A control cabinet has two doors that meet over a wide opening, with nothing behind the seam. We need something there for both doors to seal and latch against.

Heights are from the cabinet's underside. The opening runs from a sill at 35 mm to a head at 475 mm, both of 2 mm sheet. You may drill them, and you can reach behind them. Each door has a foam gasket, 16 mm wide, that lands between 14 and 31 mm from the seam. Each also has an M8 latch screw, 48 mm from the seam and 222 mm up, which pulls with about 300 N.

The mounting panel, 1640 mm long, goes in through this opening after the cabinet is painted, and has to come out again for repairs. Sixty a year, indoors in glass dust.

Because the panel has to pass, this bar cannot be welded in. It is a flat plate that goes through the opening on its side, is turned upright behind sill and head, and is held by four M5 screws.

It is 495 mm long and overlaps the sill by 27 mm and the head by 28. A width of 150 mm gives both gaskets a flat landing and leaves 23 mm outside each latch thread.

The thickness is 8 mm, so an M8 screw gets a thread one diameter deep in the plate itself and no loose nut can drop into the cabinet. Between its end screws, 459 mm apart, two latches pulling 600 N together bow it by 0.9 mm, which the foam takes up.

I laser-cut it from S235, then drill and tap it in a jig so the latch threads meet the doors.

The model, in CadQuery:

```python
"""Mullion. The heights below count from the floor, 200 under the cabinet's underside.

The plate is drawn about its own middle, 255.5 above that underside: y is up, and x = 0 is the doors' seam.
"""

import cadquery as cq

CAB_Z = (200, 800)
CAB_HEAD = 675
MULLION = (150, 8)
MULLION_SCREWS = [(y, z) for y in (-10, 10) for z in (226, 685)]
DOOR_LATCH = (48, 422)

MULLION_Z = (CAB_Z[0] + CAB_HEAD) / 2 + 18

latches = [(s * DOOR_LATCH[0], DOOR_LATCH[1]) for s in (-1, 1)]

result = (
    cq.Workplane("XY")
    .box(MULLION[0], CAB_HEAD - CAB_Z[0] + 20, MULLION[1], centered=(True, True, False))
    .edges("|Z")
    .fillet(3)
    .faces(">Z")
    .workplane(origin=(0, 0, 0))
    .center(0, -MULLION_Z)
    .pushPoints(latches)
    .hole(8)
    .pushPoints(MULLION_SCREWS)
    .hole(5)
)
```
